Needed: the rear half of the top cover of a low cart, 200 a year. It keeps dust and hands out of the electronics and carries no load beyond a resting hand. Sizes are from the cart's centre and the floor.

- The body shell below ends at z 235. Its outside there: sides at y ±246.2, corners of radius 112.2 about x 260.6, y ±134, end of radius 405.2.
- A steel bridge supports the cover at z 253. It reaches x 140 over y ±194, and y ±231 up to x 35. It has M4 threads at x 17, y ±225 and x 128, y ±150.
- The screws pass through steel collars, 6 mm across and 2.5 mm long under a 9 mm flange, so that they don't crush the cover.
- A column already stands in the middle. Its foot, 250 mm square with corners of radius 60, reaches 152 mm from the centre, and the cover must go on from behind.
- A round plate of radius 235 later hides the middle, with its underside at z 265.
- The front half meets it at x 0.

A shallow shell over 400 mm long with one open side is work for vacuum forming: 4 mm ABS, then routed to its edges and holes.

The top lies at z 257, one sheet thickness above the bridge. From there the edge slopes 12 mm out over 19 mm down, with a 6 mm radius at the top, and meets the shell's line at z 238. It follows that line, which leans in 3°, down to z 235.3, a 0.3 mm seam above the shell. The slope also lets the piece leave its tool.

The middle is cut away to a radius of 180 mm, but no further back than x 132. The arc clears the corners of the column's foot by 28 mm, lets the half slide in from behind, and leaves at least 55 mm under the round plate. All four screws lie in that covered band.

The straight edge at x 132 keeps dust out. It lies 8 mm over the bridge, and 7 mm clear of the foot. The bridge ends at x 140, so behind it a full circle would leave an opening up to 40 mm wide and 226 mm long into the electronics, and the round plate, 8 mm above the cover, wouldn't close it. The edge's two corners are routed to a radius of 6 mm, so that no crack starts there. The designer of the front half is asked for the same edge, at x -132.

Each screw has a 6.2 mm hole and a 10 mm spot face, 1.5 mm deep. This leaves 2.5 mm of plastic, exactly the collar's length. Formed sheet varies by some tenths, so the router must set the 2.5 mm from the underside, and let the 1.5 mm vary. Two 12 mm holes near the rear corners take flat plugs, sunk 1.2 mm.

The part in OpenSCAD (millimetres):

```openscad
// Lid.

$fn = 96;

END_R = 393;
HALF_W = 234;
CORNER_R = 100;
CORNER_Y = HALF_W - CORNER_R;
CORNER_X = sqrt(pow(END_R - CORNER_R, 2) - pow(CORNER_Y, 2));
END_ANGLE = atan2(CORNER_Y, CORNER_X);
LID_Z = 235;
CHAMFER_Z = 238;
TOP_Z = 257;
CHAMFER_OUT = 12;
DRAFT = 3;
LID_T = 4;
RIB_T = 2.5;
LID_EDGE_R = 6;
SEAM = 0.3;
COLLAR = [6, RIB_T];
COLLAR_HOLE = 6.2;
LID_HOLE_X = 132;  // the cut ends in a straight edge here, over the bridge
LID_HOLE_R = 180;
LID_SCREWS = [[17, 225], [128, 150]];  // both pairs lie under the round plate
LID_SPOT = [10, LID_T - COLLAR[1]];  // spot faces leave the thinned sheet as thick as a collar is long
LID_PLUGS = [324, 187];
LID_PLUG = [12, 15.5];  // hole, head
LID_PLUG_SUNK = 1.2;
SIDES = [-1, 1];

ARC_STEPS = 48;  // facets of each arc of the outline
EDGE_STEPS = 16;  // facets across the rounded top edge
eps = 0.01;

slope = atan2(CHAMFER_OUT, TOP_Z - CHAMFER_Z);

function shell_out(z) = CHAMFER_OUT + (CHAMFER_Z - z) * tan(DRAFT);

// How far a corner of the top moves out when both its faces move in by t.
function inset(t) = t * (tan(slope) - 1 / cos(slope));

function arc(centre, r, from, to, first = 0, last = ARC_STEPS) = [
    for (i = [first:last])
        let (a = from + (to - from) * i / ARC_STEPS)
            centre + r * [cos(a), sin(a)]
];

function plan_end(out) = concat(
    arc([CORNER_X, -CORNER_Y], CORNER_R + out, -90, -END_ANGLE),
    arc([0, 0], END_R + out, -END_ANGLE, END_ANGLE, 1, ARC_STEPS - 1),
    arc([CORNER_X, CORNER_Y], CORNER_R + out, END_ANGLE, 90)
);

// The outline of the chassis.
function plan(out) = let (p = plan_end(out)) concat(p, -p);

// A body through the plan at each [out, z], from the bottom up.
module loft(rows) {
    n = len(plan(0));
    top = (len(rows) - 1) * n;
    polyhedron(
        points = [for (row = rows) for (p = plan(row[0])) [p[0], p[1], row[1]]],
        faces = concat(
            [[for (i = [0:n - 1]) i]],
            [[for (i = [n - 1:-1:0]) top + i]],
            [
                for (k = [0:len(rows) - 2]) for (i = [0:n - 1])
                    let (j = (i + 1) % n)
                        [k * n + i, (k + 1) * n + i, (k + 1) * n + j, k * n + j]
            ]
        ),
        convexity = 4
    );
}

module lid_body() {
    loft(concat(
        [[shell_out(LID_Z + SEAM), LID_Z + SEAM], [CHAMFER_OUT, CHAMFER_Z]],
        [
            for (i = [0:EDGE_STEPS])
                let (a = slope + (90 - slope) * i / EDGE_STEPS)
                    [inset(LID_EDGE_R) + LID_EDGE_R * cos(a),
                     TOP_Z - LID_EDGE_R + LID_EDGE_R * sin(a)]
        ]
    ));
}

// The inside of the lid, from that height up.
module lid_room(low) {
    knee = CHAMFER_Z - LID_T * tan((slope + DRAFT) / 2);
    loft([
        [shell_out(low) - LID_T, low],
        [shell_out(knee) - LID_T, knee],
        [inset(LID_T), TOP_Z - LID_T]
    ]);
}

module middle() {
    offset(r = LID_EDGE_R)
        offset(delta = -LID_EDGE_R)
            intersection() {
                circle(LID_HOLE_R, $fn = 360);
                square([2 * LID_HOLE_X, 2 * END_R], center = true);
            }
}

// A hole down from the origin, with a wider, flat-bottomed mouth.
module counterbore(r, head_r, head_depth, depth) {
    translate([0, 0, -depth])
        cylinder(r = r, h = depth + eps);
    translate([0, 0, -head_depth])
        cylinder(r = head_r, h = head_depth + 1);
}

difference() {
    intersection() {
        lid_body();
        translate([SEAM, -END_R, LID_Z])
            cube([2 * END_R, 2 * END_R, TOP_Z - LID_Z + 1]);
    }
    lid_room(LID_Z - 1);

    translate([0, 0, TOP_Z - 2 * LID_T])
        linear_extrude(2 * LID_T + 1)
            middle();

    for (p = LID_SCREWS, s = SIDES)
        translate([p[0], s * p[1], TOP_Z])
            counterbore(COLLAR_HOLE / 2, LID_SPOT[0] / 2, LID_SPOT[1], 2 * LID_T);

    for (s = SIDES)
        translate([LID_PLUGS[0], s * LID_PLUGS[1], TOP_Z])
            counterbore(LID_PLUG[0] / 2, LID_PLUG[1] / 2 + 0.25, LID_PLUG_SUNK, 2 * LID_T);
}
```
